Vacuum enters the turning shaft of our spin coater through a face seal at its foot. This is the half that turns with the shaft, at up to 12,000 rpm.

The shaft ends in a flat foot, about 10 mm across, with a socket of 6 mm bore, 7 mm deep and bevelled over its first millimetre. The part sits in it without play and must not leak. Its flat sealing face lies 4 mm below the foot. Against that face a still carbon ring, 3.5 mm inside and 7.5 mm outside, is pressed with 7.2 N; with a friction of 0.2 that makes about 5 W. An encoder hub with a 10 mm bore is slid over the part after it is fitted.

Through the middle pass air at -85 kPa and stray photoresist, PGMEA, acetone and isopropanol. The carbon is replaced yearly; this half should stay. 200 a year.

The carbon is meant to wear and this face is not, so it is 420 stainless, hardened to 52 HRC, ground and lapped flat. The steel also stands the solvents that come down the bore. It is turned soft first.

The face runs from 3 to 8 mm across. It reaches 0.25 mm past the carbon ring on both sides, so the ring always rubs on a full flat and wears evenly.

The shank is 6.02 mm thick and 6 mm long, a press fit of 0.02 mm in the socket. That seals and drives it: friction asks only 0.2 × 7.2 × 2.75 = 4 N mm. A groove 0.9 mm wide at the shank's root lets the grinding wheel run out, so the head seats flat on the shaft.

The head is 9 mm across, which lets the 10 mm encoder hub pass, and 4 mm high as the ring's place asks. Its lower half tapers to the 8 mm face. The passage is 3 mm.

The model, in build123d:

```python
"""Seal cone. The turning member of the vacuum seal, pressed into the shaft's foot; its end is lapped flat."""

from build123d import *

UNDERCUT_DEPTH = 0.2
PRESS = 0.02
CONE_SHANK = (6, 6)
CONE_UNDERCUT_W = 0.9
CONE_D = 9
CONE_FACE_D = 8
CONE_H = 4
PASSAGE_D = 3


def outline(*corners, plane=Plane.XY):
    """A polygon; a third number rounds that corner."""
    with BuildSketch(plane) as sketch:
        turn = sum(a[0] * b[1] - a[1] * b[0] for a, b in zip(corners, corners[1:] + corners[:1]))
        Polygon(*[c[:2] for c in (corners if turn > 0 else corners[::-1])], align=None)
        for corner in corners:
            if len(corner) == 3:
                fillet(sketch.vertices().sort_by_distance((*corner[:2], 0))[0], corner[2])
    return sketch.sketch


def profile(*corners):
    """Half the section of a turned piece, as radius and height."""
    return outline(*corners, plane=Plane.XZ)


def groove(root, start, width):
    """A turned groove, down to that radius and upward from that height."""
    revolve(profile((root, start), (2 * root, start), (2 * root, start + width), (root, start + width)), Axis.Z, mode=Mode.SUBTRACT)


inner, shank, length = PASSAGE_D / 2, (CONE_SHANK[0] + PRESS) / 2, CONE_SHANK[1]
with BuildPart() as cone:
    revolve(profile((inner, length), (shank - 0.3, length), (shank, length - 0.8), (shank, 0), (CONE_D / 2, 0), (CONE_D / 2, -CONE_H / 2),
                    (CONE_FACE_D / 2, -CONE_H), (inner, -CONE_H)), Axis.Z)
    groove(CONE_SHANK[0] / 2 - UNDERCUT_DEPTH, 0, CONE_UNDERCUT_W)

result = cone.part
```
